The propeller of a small drone is driven through this gear at up to 7,000 rpm, with peaks of 5.8 mN·m, and its 0.41 N of lift also passes through it into a bronze bush. It meshes with a PA6 pinion of 12 teeth, module 0.3, 20°, profile shift +0.3, on 11.55 mm centres. From the bush's lower face, the pinion's teeth lie 0.6 to 3.0 mm down and a cover's floor 3.4 mm down; the bush is 4 mm across with a 2 mm bore, the shaft's knurled foot is 1.8 mm, and walls leave a radius of 10.4 mm. Need: 800,000 a year, running dry.

The centres call for 65 teeth: 2 × 11.55 / 0.3 − 12. A shift of −0.3 balances the pinion's and gives an outside diameter of 19.9 mm, inside the cover's walls.

I choose moulded acetal because the piece slides on the bush as well as on the pinion. The tooth force is only 5.8 / 9.75 = 0.6 N, so a 1.6 mm face is enough. Six spokes 1.2 mm wide and a rim about 1.1 mm thick under the teeth save mass.

The hub is 4 mm across, like the bush it pushes against, and 2.6 mm high. Its extra height gives the press fit more length on the shaft. The bore is 1.72 mm on the 1.8 mm knurl, with a small lead-in at the top. The underside is flat, so the moulding gate can sit there, away from the thrust face.

The part in CadQuery (millimetres):

```python
"""Spur gear. Spoked, with its hub toward the bush; the flat underside leaves room for the gate's scar.

z = 0 is the underside; the hub's top, at z = 2.6, runs against the bush's lower face.
"""

import math
import cadquery as cq

module = 0.3
gear_teeth = 65
shift = 0.3
backlash = 0.1
shaft_foot_d = 1.8
gear_hub_d = 4
gear_hub_h = 2.6
gear_face = 1.6
gear_rim = 1.1
spokes = 6
gear_tight = 0.08


def tan(degrees):
    return math.tan(math.radians(degrees))


def polar(r, degrees):
    return r * math.cos(math.radians(degrees)), r * math.sin(math.radians(degrees))


def teeth(count, profile_shift):
    """Involute teeth of 20 degrees, one of them on +x."""
    pitch = module * count / 2
    base, root, tip = pitch * math.cos(math.radians(20)), pitch - (1.25 - profile_shift) * module, pitch + (1 + profile_shift) * module
    involute = lambda r: math.degrees(math.sqrt((r / base) ** 2 - 1) - math.acos(base / r))
    thick = module * (math.pi / 2 + 2 * profile_shift * tan(20)) - backlash / 2
    half = lambda r: math.degrees(thick / 2 / pitch) + involute(pitch) - involute(r)
    middle = (root + tip) / 2
    outline = cq.Workplane("XY").moveTo(*polar(root, -half(root)))
    for k in range(count):
        at = 360 * k / count
        outline = (
            outline
            .threePointArc(polar(middle, at - half(middle)), polar(tip, at - half(tip)))
            .lineTo(*polar(tip, at + half(tip)))
            .threePointArc(polar(middle, at + half(middle)), polar(root, at + half(root)))
        )
        if k < count - 1:
            outline = outline.lineTo(*polar(root, at + 360 / count - half(root)))
    return outline.close()


rim = (
    teeth(gear_teeth, -shift)
    .moveTo(0, 0)
    .circle(module * gear_teeth / 2 - gear_rim - 0.5)
    .extrude(gear_face)
)
arms = (
    cq.Workplane("XY")
    .polarArray(0, 0, 360, spokes // 2)
    .box(module * gear_teeth - gear_rim - 1, 1.2, gear_face, centered=(True, True, False))
)
collar = cq.Workplane("XY").circle(gear_hub_d / 2 + 0.6).extrude(gear_face)
hub = cq.Workplane("XY").circle(gear_hub_d / 2).extrude(gear_hub_h)

result = (
    rim.union(arms)
    .union(collar)
    .union(hub)
    .faces(">Z")
    .workplane(origin=(0, 0, gear_hub_h))
    .cskHole(shaft_foot_d - gear_tight, shaft_foot_d + 0.1, 40)
)
```
